Two equal lengthwise beams, 24 a year, form the floor of a passenger drone's welded cabin frame, 540 mm apart on centres. Measured forward from the beam's rear end, 40 mm square cross members meet its inner face at 20, 416, 681, 1,366 and 1,641 mm; pillars stand on it at 76, 646 and 805 mm; a nose hoop leaning back 18.5° stands at the front end, where the beam's centre line stops at 1,674 mm in the hoop's front plane; a 50 mm sill tube slants across its outer face, rising towards the rear, between 1,586 and 881 mm; and belly panels are held under its centre line by M4 screws at 176, 596, 766, 1,161 and 1,556 mm. A seat hanger, centred at 961 mm, pulls down with 2.6 kN in a 4 g landing, and the frame lives in salt spray.

Everything meets this beam square or on a flat face, so a square tube suits it better than a round one: the cross members need only straight cuts. I take 40 × 40 × 2 mm in 6061, which can be welded, then aged with the whole frame and painted.

The seat load hangs between the pillar at 805 mm and the hoop near 1,647 mm. Treated as a simple beam, 2,550 N × 156 × 686 / 842 gives 324 N m. With a section modulus of 3,670 mm³ that is 88 MPa. Aged 6061 yields at 240 MPa, but the hanger is welded on where this moment peaks, and ageing alone does not restore all that welding softens. Even at the 115 MPa or so of an unaged weld zone the beam holds, by a factor of 1.3.

The rear end is sawn square. The front is mitred by 18.5°, so it finishes flush with the hoop's plane. Five 6 mm holes in the lower wall take blind rivet nuts for the belly, since nobody can reach inside a closed tube. They lie on the centre line, so one piece serves both sides.

The part in CadQuery (millimetres):

```python
"""Rail. Its centre line runs along X from the front end, at x = 0, to the rear end, at x = 1674; z points down."""

import cadquery as cq

RAIL, FRAME_WALL, FRAME_TOP, RAIL_REAR = 40, 2, 490, 556
BROW, KEEL = (296, -950, 972), (168, -1151, 373)
BELLY_T = 0.8
BELLY_Y = (-1040, -170)
REAR_BELLY_Y = (-80, 420)
RIVET_NUT_D = 6

RIM_SLOPE = (BROW[1] - KEEL[1]) / (BROW[2] - KEEL[2])
FRAME_MID = FRAME_TOP - RAIL / 2
RAIL_FRONT = KEEL[1] + (FRAME_MID - KEEL[2]) * RIM_SLOPE  # where the centre line meets the nose's rim
LENGTH = RAIL_REAR - RAIL_FRONT

BELLY_SEATS = [(y - RAIL_FRONT, 0)
               for y in (BELLY_Y[0] + 40, sum(BELLY_Y) / 2, BELLY_Y[1] - 40, REAR_BELLY_Y[0] + 40, REAR_BELLY_Y[1] - 40)]


def make_rail():
    """A square tube, sawn to the nose's rim in front and square at the rear."""
    half = RAIL / 2
    bore = RAIL - 2 * FRAME_WALL
    inside = cq.Workplane("YZ", origin=(-100, 0, 0)).rect(bore, bore).extrude(LENGTH + 200)
    # Holes under the belly's screw seats
    holes = (
        cq.Workplane("XY", origin=(0, 0, half + BELLY_T))
        .pushPoints(BELLY_SEATS)
        .circle(RIVET_NUT_D / 2)
        .extrude(-6)
    )
    return (
        cq.Workplane("XZ")
        .polyline([(-half * RIM_SLOPE, half), (half * RIM_SLOPE, -half), (LENGTH, -half), (LENGTH, half)])
        .close()
        .extrude(half, both=True)
        .cut(inside)
        .cut(holes)
    )


result = make_rail()
```
